At the back of a delivery robot, service staff plug in USB and HDMI leads and turn a release switch. Your part carries these three fittings behind an opening in the shell.

Heights are from the floor, y rearward from the robot's centre. The opening is 104 × 38 mm, centred on x 0 and z 246. Its wall, 3 mm thick, ends at y 197.5, and your part closes it from inside. The deck's underside is at z 271. Below lies a tray of 3 mm aluminium, top face z 187, with M4 nuts at (±50, 181).

Each fitting has a 22 mm thread and needs a standard 22.3 mm hole. Nuts measure 26 mm across flats; the switch body behind the panel is 30 mm square. Reckon with 50 N on a plug, in or out. We build 1,000 robots a year.

A plug pulled with 50 N must not drag the panel against the shell, so stiffness sets the thickness. In 3 mm steel, 112 wide and loaded 56 mm above its foot, the upright bends by 50 × 56³ / (3 × 205,000 × 252) = 0.06 mm. The top edge, 22 mm higher, would meet the shell first, and moves 0.09 mm. At 1.5 mm it would move about 0.7 mm, more than the 0.5 mm gap I leave to the shell. The tray tilts under the foot as well, which these sums leave out. The 0.4 mm left at the top edge, 81 mm above the tray, allows it 0.3°, so pull a plug with 50 N on the first robot and see that the panel stays clear, before the series is cut.

One laser-cut S235 blank, bent once, gives both foot and face. The foot has two 4.5 mm holes over the tray's nuts. The face reaches z 268 and is 4 mm wider than the opening on each side, so it covers the edge of the shell's wall and still clears the deck by 3 mm.

The holes are 34 mm apart. A nut is 30 mm across its corners and the switch body 30 mm wide, which leaves 4 mm between neighbours. The finish is black powder coat.

The part in CadQuery (millimetres):

```python
"""Port panel."""

import cadquery as cq

SIDES = (-1, 1)
CLEAR = {2: 2.4, 3: 3.4, 4: 4.5, 5: 5.5, 6: 6.6}


def both(x, y):
    return [(s * x, y) for s in SIDES]


POCKET_W, POCKET_H, POCKET_Z = 104, 38, 246  # pocket for the rear panel
STEEL_T = 3
FRAME_TOP = 184
TRAY_Z = FRAME_TOP + STEEL_T
PANEL_Y = 194
PANEL_T = 3
PANEL_HOLES = both(50, 181)
PORT_X = (34, -34)
PANEL_HOLE = 22.3  # IEC 60947-5-1


def front_view(y=0):
    """Sketch x and y are the product's x and z; the normal points to the front."""
    return cq.Workplane("XZ", origin=(0, y, 0))


t = PANEL_T
foot_y = PANEL_HOLES[0][1] - 8
top_z = POCKET_Z + POCKET_H / 2 + 3

# The inner bend radius is one thickness
panel = (
    cq.Workplane("YZ")
    .moveTo(foot_y, TRAY_Z)
    .lineTo(PANEL_Y - t, TRAY_Z)
    .tangentArcPoint((2 * t, 2 * t))
    .lineTo(PANEL_Y + t, top_z)
    .lineTo(PANEL_Y, top_z)
    .lineTo(PANEL_Y, TRAY_Z + 2 * t)
    .tangentArcPoint((-t, -t))
    .lineTo(foot_y, TRAY_Z + t)
    .close()
    .extrude(POCKET_W / 2 + 4, both=True)
)
panel = panel.faces(">Z").edges("|Y").fillet(4)
panel = panel.cut(
    cq.Workplane("XY", origin=(0, 0, TRAY_Z))
    .pushPoints(PANEL_HOLES)
    .circle(CLEAR[4] / 2)
    .extrude(t)
)
panel = panel.cut(
    front_view(PANEL_Y)
    .pushPoints([(x, POCKET_Z) for x in (*PORT_X, 0)])
    .circle(PANEL_HOLE / 2)
    .extrude(-t)
)

result = panel
```
